This cover closes the left side of a factory cleaning robot against splashes and knocks. From the machine's centre on the floor (x forward, y left, z up), the common outer surface is a rounded rectangle in plan, with superellipse exponents of 4 at the nose and 3.8 to 4.8 at the tail:

| z | tail x | nose x | half width |
|---|---|---|---|
| 225 | −342 | 383 | 333 |
| 360 | −399 | 380 | 330 |
| 850 | −360 | 370 | 320 |

Front and rear covers meet it at y 235 with 1 mm gaps. A roof cap starts at z 885, and the lower edge must stay about 95 mm off the floor. Through it pass an M20 distance sensor (x 0, z 600), a battery switch with a 64 mm round cup (x 103, z 400), and a hand that reaches a water cock behind x −90, z 325, closed by a plug for a 125 mm hole. Five plastic blocks, glued inside the cover, take the screws that hold it to the frame, three at the bottom and two at the top. 150 a year.

The cover is large, shallow and curved: 789 mm tall and about 100 mm deep. At 150 a year, vacuum forming suits it, since it needs only one cheap mould half. I use ABS with a 3 mm wall, which takes knocks and has a good surface as formed.

The cover ends at y 235.5, half of the 1 mm gap. Everywhere outside that line the surface faces outward, so it leaves the mould sideways without undercuts, even where the tail bulges at z 360. The curvature also stiffens the thin wall.

A router trims the edges to z 95 and 884 and cuts the openings in the same setting. They are 20.5 mm for the sensor, 67 mm for the switch, which leaves 1.5 mm round its cup, and 125 mm for the hand. The last two are cut straight along y, because the switch and the hand come in that way. A 20 mm hole would leave no room round the sensor's M20 thread; 20.5 mm leaves 0.25 mm all round, and the sensor's 24 mm flange still covers it.

The model, in FreeCAD:

```python
"""Left shell."""

import math

import FreeCAD as App
import Part
from FreeCAD import Vector

ACROSS = Vector(0, 1, 0)
SKIRT = 95
SPLIT = 884
WALL = 3
SEAM = 1
BODY = [(0, -362, 387, 337, 3.8, 4), (225, -342, 383, 333, 3.8, 4), (280, -340, 382, 332, 3.8, 4), (298, -345, 381.6, 331.6, 3.9, 4),
        (310, -370, 381.4, 331.4, 4.3, 4), (326, -392, 381, 331, 4.7, 4), (360, -399, 380.4, 330.4, 4.8, 4), (600, -383, 375.5, 325.5, 4.5, 4),
        (850, -360, 370.5, 320.5, 4, 4), (895, -348, 369, 319, 3.9, 4), (925, -329, 364, 313, 3.8, 4), (1000, -272, 318, 262, 3.5, 4),
        (1040, -240, 293, 234, 3.4, 4)]
SEAM_Y = 235  # the four shells meet at the corners
PORT_SEAT, PORT_D = (325, 103), 125  # in the left shell: a hand reaches the water cock and the strainer
ISOLATOR_AT, ISOLATOR_HOLE = (103, 400), 67  # x and z of the battery isolator, whose knob lies flush in the left shell
RANGERS, RANGER_HOLE = [(690, 10), (600, 90), (560, 155)], 20.5  # height and angle from the nose, on each side; the hole clears an M20 thread


def polar(r, turn, x=0.0, y=0.0):
    return x + r * math.cos(math.radians(turn)), y + r * math.sin(math.radians(turn))


def bore(d, depth, place, normal):
    """A hole's cylinder, down from a place against the normal."""
    return Part.makeCylinder(d / 2, depth, place, normal * -1)


def row_at(rows, station):
    """The row at a station (0 is the first row, 1 the second), on curves that never overshoot the given rows."""
    steps = [math.dist(a[:4], b[:4]) for a, b in zip(rows, rows[1:])]
    rates = [[(v - u) / h for u, v in zip(a, b)] for a, b, h in zip(rows, rows[1:], steps)]
    slopes = [rates[0], *([2 * p * q / (p + q) if p * q > 0 else 0 for p, q in zip(a, b)] for a, b in zip(rates, rates[1:])), rates[-1]]
    k = min(int(station), len(steps) - 1)
    t, h = station - k, steps[k]
    return [(1 + 2 * t) * (1 - t) ** 2 * a + t * (1 - t) ** 2 * h * p + t * t * (3 - 2 * t) * b + t * t * (t - 1) * h * q
            for a, b, p, q in zip(rows[k], rows[k + 1], slopes[k], slopes[k + 1])]


def rim(row, turn):
    """The point of a row's outline at an angle from the nose."""
    z, tail, nose, half, tail_fullness, nose_fullness = row
    c, s = polar(1, turn)
    n = nose_fullness if c > 0 else tail_fullness
    r = (abs(c) ** n + abs(s) ** n) ** (-1 / n)
    return Vector((nose if c > 0 else -tail) * r * c, half * r * s, z)


def outward(row, above, turn):
    along = (rim(row, turn + 0.01) - rim(row, turn - 0.01)).normalize()
    return along.cross((rim(above, turn) - rim(row, turn)).normalize()).normalize()


def seat(z, turn, out=0.0):
    """The point of the skin at a height and an angle from the nose, set off it by out, and the normal there."""
    low, high = 0, len(BODY) - 1
    for _ in range(30):
        middle = (low + high) / 2
        low, high = (middle, high) if row_at(BODY, middle)[0] < z else (low, middle)
    row = row_at(BODY, low)
    normal = outward(row, row_at(BODY, low + 1e-4), turn)
    return rim(row, turn) + normal * out, normal


def skin(low, high, out=0.0):
    """The body as a solid between two heights, grown by out."""
    counts = [max(3, round(math.dist(a[:4], b[:4]) / 45)) for a, b in zip(BODY, BODY[1:])]
    stations = [k + i / count for k, count in enumerate(counts) for i in range(count)] + [len(counts)]
    stations = [s for s in stations if low <= row_at(BODY, s)[0] <= high]
    rings = []
    for s in stations:
        row, above = row_at(BODY, s), row_at(BODY, s + 1e-4)
        points = [rim(row, turn) + outward(row, above, turn) * out for turn in (180 + 7.5 * k for k in range(48))]
        if s in (stations[0], stations[-1]):
            points = [Vector(p.x, p.y, row[0]) for p in points]
        curve = Part.BSplineCurve()
        curve.interpolate(Points=points, PeriodicFlag=True, Parameters=[float(k) for k in range(49)])
        rings.append(Part.Wire([curve.toShape()]))
    return Part.makeLoft(rings, True, False, False, 8)


panel = skin(0, 926).common(Part.makeBox(1000, 200, SPLIT - SKIRT, Vector(-500, SEAM_Y + SEAM / 2, SKIRT)))
panel = panel.cut(skin(0, 926, -WALL))

for z, turn in RANGERS:
    place, normal = seat(z, turn, 5)
    if place.y > SEAM_Y:
        panel = panel.cut(bore(RANGER_HOLE, 14, place, normal))
panel = panel.cut(bore(PORT_D, 20, seat(*PORT_SEAT)[0] + ACROSS * 5, ACROSS))
panel = panel.cut(bore(ISOLATOR_HOLE, 40, Vector(ISOLATOR_AT[0], BODY[0][3], ISOLATOR_AT[1]), ACROSS))

result = panel
Part.show(result)
```
